A humanoid robot's head turns on one drive in the collar and nods on a second one inside the head, and this part carries the second on the first. Taking the centre of the nod axis as datum (x to the left, z up), the turning drive's output face lies at z = -99.5 on the vertical axis, with a 9 mm spigot, four M2.5 threads and two 2.5 mm dowels on a 15 mm circle; the nodding drive, 44 mm across, has its mounting face at x = 23, a 31 mm pilot and four M2.5 threads on 38 mm, reaches back to x = -22, and turns the head from x = 27.5 outward. Each drive gives 15 N m at peak, and 100 posts are needed a year.

The nodding drive fills the middle of the head, so the post can only pass beside it. I make it one-sided: a foot on the vertical axis, an upright at x = 19 to 27, and a ring round the drive's face. It is milled from one block of 7075-T6, because a joint at the foot's corner would need screws where there is no room for them.

The upright is 24 × 8 mm. Nodding at 15 N m bends it the strong way, 15,000 / (8 × 24² / 6) = 20 MPa, and turning twists it to about 37 MPa, or 95 where it thins to 4 mm below the ring. These are low for 7075-T6, which yields at about 500 MPa, or 290 in shear. How steady the head is for its cameras depends on the twist instead: at peak the upright's 70 mm give way by 15,000 × 70 / (26,900 × 0.263 × 24 × 8³) = 0.012 rad, or 0.7°, and the thin part adds to that. The twist falls with the torque, so the cameras are steady while the head is held still, but not while it starts or stops turning at full torque.

At the ring the plate thins to 4 mm, from x = 23 to 27, so the output clears it by half a millimetre. The foot is 7.5 mm thick, and the screws' heads stand on top of it.

The model, in CadQuery:

```python
"""Neck post."""

import math
import cadquery as cq

NECK_Z = 392  # nod axis from the waist centre
TIGHT = 0.02  # play of a dowel in its hole
CLEAR, SINK = 2.9, 5  # M2.5 screws: through hole and counterbore

# the mini actuator
PLATE = 4
TOP = PLATE + 0.5
RING = 44 / 2 + 0.5  # radius of the ring that a link holds it by
PILOT, SPIGOT = 31, 9
MOUNT_PCD, MOUNT_GRIP = 38, 1.5
OUTPUT_PCD, DOWEL_D = 15, 2.5

DECK_TOP = 292
NECK_FOOT = DECK_TOP + TOP - PLATE - NECK_Z
NECK_GRIP = 7.5  # no counterbore reaches in beside the post
NOD_X = 23
FOOT_R = 13
FLARE_R, FLARE_Z = 20, -35  # inside corners between the post and the ring


def polar(radius, angle, u=0, v=0):
    return u + radius * math.cos(math.radians(angle)), v + radius * math.sin(math.radians(angle))


outside, front, back = NOD_X + PLATE, -14, 10
inside = NOD_X - 4

# foot: a round end, with tangents to the corners of the post
foot_front = math.degrees(math.atan2(front, inside) - math.acos(FOOT_R / math.hypot(inside, front)))
foot_back = math.degrees(math.atan2(back, inside) + math.acos(FOOT_R / math.hypot(inside, back)))
foot = (
    cq.Workplane("XY", origin=(0, 0, NECK_FOOT))
    .moveTo(*polar(FOOT_R, foot_front))
    .lineTo(inside, front)
    .lineTo(outside, front)
    .lineTo(outside, back)
    .lineTo(inside, back)
    .lineTo(*polar(FOOT_R, foot_back))
    .threePointArc((-FOOT_R, 0), polar(FOOT_R, foot_front))
    .close()
    .extrude(NECK_GRIP)
)

# upright: flares out into the ring round the nod axis
flare_back, flare_front = back + FLARE_R, front - FLARE_R
ring_back = math.degrees(
    math.atan2(FLARE_Z, flare_back) + math.acos((RING + FLARE_R) / math.hypot(flare_back, FLARE_Z))
)
ring_front = math.degrees(
    math.atan2(FLARE_Z, flare_front) - math.acos((RING + FLARE_R) / math.hypot(flare_front, FLARE_Z))
)
upright = (
    cq.Workplane("YZ", origin=(inside, 0, 0))
    .moveTo(front, NECK_FOOT)
    .lineTo(back, NECK_FOOT)
    .lineTo(back, FLARE_Z)
    .threePointArc(
        polar(-FLARE_R, ring_back / 2, flare_back, FLARE_Z),
        polar(-FLARE_R, ring_back, flare_back, FLARE_Z),
    )
    .lineTo(*polar(RING, ring_back))
    .threePointArc((0, RING), polar(RING, ring_front))
    .lineTo(*polar(-FLARE_R, ring_front, flare_front, FLARE_Z))
    .threePointArc(
        polar(-FLARE_R, (ring_front - 180) / 2, flare_front, FLARE_Z),
        (front, FLARE_Z),
    )
    .close()
    .extrude(outside - inside)
)

# room for the actuator's housing
recess = cq.Workplane("YZ", origin=(inside, 0, 0)).circle(RING + 0.2).extrude(NOD_X - inside)
opening = cq.Workplane("XY").box(NOD_X - inside, 100, 69, centered=(False, True, False)).translate((inside, 0, -19))

post = foot.union(upright).cut(recess).cut(opening)

# pilot bore, dowel holes and screw holes by which the yaw actuator's output turns it
neck_base = cq.Workplane("XY", origin=(0, 0, NECK_FOOT + NECK_GRIP))
post = (
    post.copyWorkplane(neck_base)
    .pushPoints([(0, 0)])
    .hole(SPIGOT)
    .copyWorkplane(neck_base)
    .pushPoints([(0, OUTPUT_PCD / 2), (0, -OUTPUT_PCD / 2)])
    .hole(DOWEL_D + TIGHT)
    .copyWorkplane(neck_base)
    .polarArray(OUTPUT_PCD / 2, 45, 360, 4)
    .hole(CLEAR)
)

# pilot bore and screw holes by which it holds the nod actuator's housing
nod = cq.Workplane("YZ", origin=(outside, 0, 0))
post = (
    post.copyWorkplane(nod)
    .pushPoints([(0, 0)])
    .hole(PILOT)
    .copyWorkplane(nod)
    .polarArray(MOUNT_PCD / 2, 45, 360, 4)
    .cboreHole(CLEAR, SINK, PLATE - MOUNT_GRIP)
)

result = post
```
